The upward travel of a robot's Ø25 tool shaft ends when a collar on it meets the Ø42 nose of a nut above, with the lift pushing at up to 1500 N. A urethane washer, Ø32 outside and 3 mm thick, is glued to the collar's upper face and must make contact from 43 mm above the shaft's tip, while the lowest 25 mm of the shaft stay free for the tool. The collar is in plain sight beside the work, is taken off whenever the shaft comes out, and must not mark the ground shaft; 400 are needed a year, for indoor use.

A set screw would mark the shaft, so the collar is slit and clamps all round. I turn it from stainless 303, which cuts well and stays clean without a coating.

One M4 screw of class 12.9 closes the 1.5 mm slit, pulled to about 7 kN. The ring hinges at its back, and the shaft lies halfway between there and the screw, so each side of the bore presses on it with twice the pull, 14 kN: 2 × 14 kN × 0.12 = 3.4 kN, 2.2 times the lift's 1500 N. At half the pull only 1.7 kN would be left, so the screw still needs its full torque.

The collar is Ø38, which leaves 6.5 mm of wall. The M4's 4.5 mm hole just fits in it; an M5 would leave only 0.5 mm on either side. The head sits in a 7.5 mm counterbore that opens at the rim.

Its height of 12 mm puts the lower face 28 mm above the tip, clear of the tool, and gives the screw equal metal above and below.

CAD program (CadQuery, mm):

```python
"""Lower collar, as it stands on the shaft; z = 0 is its lower face, 28 above the shaft's tip."""

import cadquery as cq

CLEAR = {3: 3.4, 4: 4.5, 5: 5.5, 6: 6.6, 8: 9}  # ISO 273 medium

LEAD_IN = 0.5
SHAFT_D = 25
LOW_COLLAR, COLLAR_SLIT, COLLAR_SCREW, COLLAR_SCREW_Z, COLLAR_SEAT = (38, 12), 1.5, 15.6, 6, 5


def collar_hole(y, d, depth):
    return (
        cq.Workplane("XZ", origin=(COLLAR_SCREW, y, COLLAR_SCREW_Z))
        .circle(d / 2)
        .extrude(depth)
    )


d, h = LOW_COLLAR

ring = (
    cq.Workplane("XY")
    .circle(d / 2)
    .circle(SHAFT_D / 2)
    .extrude(h)
    .edges("%CIRCLE")
    .edges(cq.selectors.RadiusNthSelector(0))
    .chamfer(0.3)
    .edges("%CIRCLE")
    .edges(cq.selectors.RadiusNthSelector(-1))
    .chamfer(LEAD_IN)
)

slit = cq.Workplane("XY").box(d, COLLAR_SLIT, h, centered=(False, True, False))

result = (
    ring.cut(slit)
    .cut(collar_hole(d / 2, 7.5, d / 2 - COLLAR_SEAT))
    .cut(collar_hole(COLLAR_SEAT, CLEAR[4], COLLAR_SEAT))
    .cut(collar_hole(0, 4, d / 2))
)
```
